A safety laser scanner has to be held in a vehicle's corner, just above the floor plate. We need 24 holders a year.

Datum: the floor plate's top, under the scanner's centre; y points backwards. The plate has two M6 threads at x = ±22, y = 0; their button heads are 3.3 high.

The scanner is 80 wide and deep and weighs 0.8 kg. Its underside must be at z = 7. It has M5 threads, 10 deep, in both flanks, at y = ±18, z = 43. Its rotating optics begin at z = 55 and need a free view. The display in front and the plug at the back must stay accessible.

Mounting must not strain the housing, and the scanner must come out forwards without removing the holder. Expect vibration from floor joints.

With threads only in its flanks, and front and back to be kept free, the scanner calls for a U. It is folded from 3 mm DC01, laser cut and powder coated.

The cheeks are 82 apart, 2 more than the scanner, so it slides in from the front. Folding is not exact, so a shim ring of 0.5 to 1.5 fills the gap at each of the four screws. Without them, tightening would draw the cheeks in and strain the housing.

The cheeks end at z = 52, 3 below the optics, and are 60 deep. That leaves 12 beyond each screw's centre.

The base lies on the floor plate with two 6.6 holes. Its 3 mm and the 3.3 screw heads reach z = 6.3, so the scanner at 7 clears them.

CAD program (CadQuery, mm):

```python
"""Scanner bracket. Its origin is the datum on the floor plate, but it is drawn with y up and z forwards."""

import cadquery as cq

CLEAR = {3: 3.4, 4: 4.5, 5: 5.5, 6: 6.6, 8: 9, 10: 11, 12: 13.5, 16: 17.5}  # ISO 273 clearance holes
SCANNER_W = 80
SCANNER_LIFT = 7
SCANNER_SCREW_H = 36
SCANNER_SCREW_Y = 18
BRACKET_T, BRACKET_L, BRACKET_H, BRACKET_PITCH = 3, 60, 52, 44
SCANNER_SHIM = (10, 5.1, 1)  # DIN 988 at each screw, picked from 0.5 to 1.5 to fill what the scanner leaves between the folded cheeks
BRACKET_W = SCANNER_W + 2 * (SCANNER_SHIM[2] + BRACKET_T)

inside = (
    cq.Workplane("XY", origin=(0, BRACKET_T, 0))
    .box(BRACKET_W - 2 * BRACKET_T, BRACKET_H - BRACKET_T, BRACKET_L, centered=(True, False, True))
    .edges("|Z and <Y")
    .fillet(BRACKET_T)
)

bracket = (
    cq.Workplane("XY")
    .box(BRACKET_W, BRACKET_H, BRACKET_L, centered=(True, False, True))
    .edges("|Z and <Y")
    .fillet(2 * BRACKET_T)
    .cut(inside)
    .copyWorkplane(cq.Workplane("YZ", origin=(BRACKET_W / 2, 0, 0)))
    .pushPoints([(SCANNER_LIFT + SCANNER_SCREW_H, s * SCANNER_SCREW_Y) for s in (-1, 1)])
    .hole(CLEAR[5])
    .copyWorkplane(cq.Workplane("XZ"))
    .pushPoints([(s * BRACKET_PITCH / 2, 0) for s in (-1, 1)])
    .hole(CLEAR[6])
)

result = bracket
```
